A rubber wiper at the end of a guide block is too soft to be screwed on by itself. It needs a stiff core that the screws can clamp and the rubber can hold on to.

Depths are from the block's top face, distances from its centreline.

- It lies flat on a plastic cap 43 mm wide, from depth 0.6 to 25.3, corners cut 1.8 mm at the top.
- Two M2.5 screws, heads 4.7 mm across, 18.8 out at depth 16.2, tightened to 0.1 N m.
- One M6 fitting on the centreline at depth 6, head up to 9.24 mm across.
- Rail: top at depth 12.5, head 10 out, waist 6.6 out. The wiper's flexible lip takes up the first 1.3 mm all round it.
- Rubber must cover all outer edges except beside the screws and above the fitting.
- Whole wiper 2.5 mm thick; oil mist, grease.
- 200,000 a year.

A flat part with three holes, 200,000 times a year, is a stamping. I use DC01 strip 0.6 mm thick, which leaves 1.9 mm of the wiper's thickness for rubber in front of it. Each screw clamps with only about 0.1 / (0.2 x 0.0025) = 200 N, and mild steel is enough for that. The plate is tumbled, phosphated and coated with a bonding agent before moulding, as the rubber would not hold on phosphate alone.

The opening stays at least 1.7 mm off the rail's head and waist, outside the 1.3 mm that the lip needs. The outer edge is 0.8 mm inside the cap's, which leaves a rubber rim.

At the screws that rim would put part of the head on rubber. A small ear on each side reaches 21.3 mm out, just past the head's edge at 21.15 mm.

Holes of 2.7 and 6.4 mm give the screws and the fitting a little play. The narrowest web is 1.15 mm, nearly twice the thickness, so the punch leaves it sound. Corners are rounded to 0.5 mm.

The part in CadQuery (millimetres):

```python
"""Seal plate; z is the depth under the block's top face, so the plate is drawn upside down."""

import cadquery as cq

HEIGHT = 30  # block's top to rail's foot
RAIL_W, RAIL_H, WAIST_W = 20, 17.5, 13.2
RAIL_TOP = HEIGHT - RAIL_H
FOOT_H = 4.1
SLOPE = (RAIL_W - WAIST_W) / 2  # 45 degrees from the waist to the head and to the foot
WAIST_Z = HEIGHT - FOOT_H - SLOPE
HEAD_Z = 16.2  # the ridge of the head, midway between two rows of balls
SCREW_D = 2.5
SCREW_Y = 18.8
CAP_W = 43
CAP_ZS = (0.6, 25.3)
CAP_CHAMFERS = (1.8, 0.8)
PLAY = 0.1
PORT_D = 6
PORT_Z = 6
NOTCH_W = 5.4
PLATE_T, PLATE_RIM, PLATE_GAP, PLATE_R, OPENING_CORNER = 0.6, 0.8, 1.7, 0.5, 2.5
SIDES = (1, -1)
SCREWS = [(s * SCREW_Y, HEAD_Z) for s in SIDES]
PLATE_HOLES = [((0, PORT_Z), PORT_D + 4 * PLAY)] + [(at, SCREW_D + 2 * PLAY) for at in SCREWS]


def both_sides(half):
    """A closed outline from its corners at +y."""
    return half + [(-y, z) for y, z in reversed(half)]


def opening_corners(gap, tip):
    """An opening that stands so far off the rail at +y, from the leg's tip to the bridge."""
    head, waist, roof, waist_z = RAIL_W / 2 + gap, WAIST_W / 2 + gap, RAIL_TOP - gap, WAIST_Z - PLATE_RIM
    return [(waist + tip - waist_z, tip), (waist, waist_z), (head, waist_z - SLOPE), (head, roof + OPENING_CORNER),
            (head - OPENING_CORNER, roof)]


def plate_corners():
    """An ear at each side lies under a cap screw's head."""
    side, z0, z1 = CAP_W / 2 - PLATE_RIM, CAP_ZS[0] + PLATE_RIM, CAP_ZS[1] - PLATE_RIM
    corner, notch, ear = CAP_CHAMFERS[0], NOTCH_W / 2, PLATE_RIM - 2 * PLAY
    return both_sides([
        (side - corner, z0), (side, z0 + corner), (side, HEAD_Z - notch), (side + ear, HEAD_Z - notch + ear),
        (side + ear, HEAD_Z + notch - ear), (side, HEAD_Z + notch), (side, z1), *opening_corners(PLATE_GAP, z1)])


plate = cq.Workplane("YZ").polyline(plate_corners()).close().extrude(PLATE_T).edges("|X").fillet(PLATE_R)
for at, d in PLATE_HOLES:
    plate = plate.cut(cq.Workplane("YZ").moveTo(*at).circle(d / 2).extrude(PLATE_T))

result = plate
```
